A lifter's lead screw pulls a slide with 1.15 kN. One bearing block at its motor end must take that pull into the floor. 300 a year, dry halls.

Datum: screw axis, 27 mm above the floor's top; y = 0 at the block's motor side, positive towards the slide.

- Two 7201 bearings, 12 × 32 × 10 mm, from y −0.6 to 19.4. The pull acts towards +y.
- The screw's 17 mm collar leaves towards +y.
- A bearing cap at the motor side: M4 at x ±18, 9 mm above and below the axis.
- Floor: M5 threads at x ±52, y 6 and 19.4; 5 mm pins at x ±62, y 12.7.
- Two 20 mm buffers with M4 studs at x ±33, tips at y 45.4, stop the slide if a switch fails: about 3 kN each.
- Over the block, the platform comes down to 35 mm above the axis.

The pull runs through the bearings' outer rings, so the block gives them a solid shoulder on the slide's side. The 32 mm seat is 19.4 mm deep and leaves a shoulder 6 mm thick. Its 26 mm opening clears the screw's collar. The rings stand 0.6 mm proud, so the cap clamps them and not the block.

I mill the block from aluminium, 25.4 mm thick, with the body reaching 41 mm to each side. That puts material behind the buffers. When they are struck, the screw pulls the block the other way, so much of the force closes inside it.

Feet 14.6 mm high carry four screws and two pins. The pull acts 27 mm above the floor and tips the block with 31 Nm, about 0.73 kN in each screw on the motor side.

The pin holes are 5.2 mm, which takes up 0.1 mm of error in each pin's place, so the block drops on without fitting.

CAD program (build123d, mm):

```python
"""Thrust block."""

from build123d import *

PITCH = {3: 0.5, 4: 0.7, 5: 0.8, 6: 1.0, 8: 1.25}
CLEAR = {3: 3.4, 4: 4.5, 5: 5.5, 6: 6.6, 8: 9.0}
LEAD_IN = 0.5
FLOOR_T = 6
DOWEL_EASY = 5.2  # in the pedestals: takes up 0.1 in the place of each of the floor's dowels
AXIS_Z = 33
BEARING_D = 32
BEARING_W = 10
THRUST_Y, THRUST_T, THRUST_BORE = 12.6, 25.4, 26
BEARING_SEAT = 2 * BEARING_W - 0.6  # the outer rings stand proud at their least width too, so the cap bears on them alone
CAP_THREAD = 10
CAP_SCREWS = [(x, z) for x in (-18, 18) for z in (-9, 9)]
TAIL_Y = 222
TAIL_T = 16
MOTOR_Y = -54
BRACKET_T = 12
BUFFER_X = 33
BUFFER_THREAD = 12
FOOT_H, FOOT_L, FOOT_SCREW, FOOT_DOWEL, FOOT_R = 14.6, 28, 11, 21, 5.5
PEDESTALS = {"thrust": (THRUST_Y, THRUST_T, 41, 20, (6, THRUST_T - 6)), "tail": (TAIL_Y, TAIL_T, 41, 12, (6,)), "motor": (MOTOR_Y, BRACKET_T, 26, 23, (6,))}
DOWELLED = ("thrust", "tail")  # the motor is lined up on its coupling, and slides off it when two screws are out
RIGHT = (1, 0, 0)
REAR = (0, 1, 0)


def facing(way, x, y, z):
    """A place whose Z points that way."""
    return Plane((x, y, z), x_dir=REAR if way[0] else RIGHT, z_dir=way).location


def profile(plane, corners, radii=None):
    """A closed outline; radii rounds the corners that it numbers."""
    with BuildSketch(plane) as sketch:
        with BuildLine():
            Polyline(*corners, close=True)
        make_face()
        for k, r in (radii or {}).items():
            fillet(sketch.vertices().sort_by_distance((*corners[k], 0))[0], r)
    return sketch.sketch


def tapped(d, depth):
    """A blind thread at the open locations, drilled three pitches deeper."""
    Hole(d / 2, depth)
    Hole((d - PITCH[d]) / 2, depth + 3 * PITCH[d])


def pedestal_outline(name, plane):
    _, _, half, top, _ = PEDESTALS[name]
    base = FLOOR_T - AXIS_Z
    side = [(half + FOOT_L, base), (half + FOOT_L, base + FOOT_H), (half, base + FOOT_H), (half, top)]
    return profile(plane, side + [(-x, z) for x, z in reversed(side)], {1: 2, 2: FOOT_R, 3: 4, 4: 4, 5: FOOT_R, 6: 2})


def pedestal(name):
    """A block on two feet, in the open part. Its front face lies on XZ, the screw's axis on Y."""
    _, thick, half, _, rows = PEDESTALS[name]
    extrude(pedestal_outline(name, Plane.XZ), thick, dir=REAR)
    with Locations(*[(s * (half + FOOT_SCREW), y) for s in (1, -1) for y in rows]):
        Hole(CLEAR[5] / 2)
    if name in DOWELLED:
        with Locations(*[(s * (half + FOOT_DOWEL), thick / 2, FLOOR_T - AXIS_Z + FOOT_H) for s in (1, -1)]):
            CounterSinkHole(DOWEL_EASY / 2, DOWEL_EASY / 2 + LEAD_IN, FOOT_H, 90)


with BuildPart() as part:
    pedestal("thrust")
    with Locations(Plane.XZ):
        Hole(THRUST_BORE / 2)
        CounterSinkHole(BEARING_D / 2, BEARING_D / 2 + LEAD_IN, BEARING_SEAT, 90)  # H7 for two 7201
        with Locations(*CAP_SCREWS):
            tapped(4, CAP_THREAD)
    with Locations(*[facing(REAR, s * BUFFER_X, THRUST_T, 0) for s in (1, -1)]):
        tapped(4, BUFFER_THREAD)

result = part.part
```
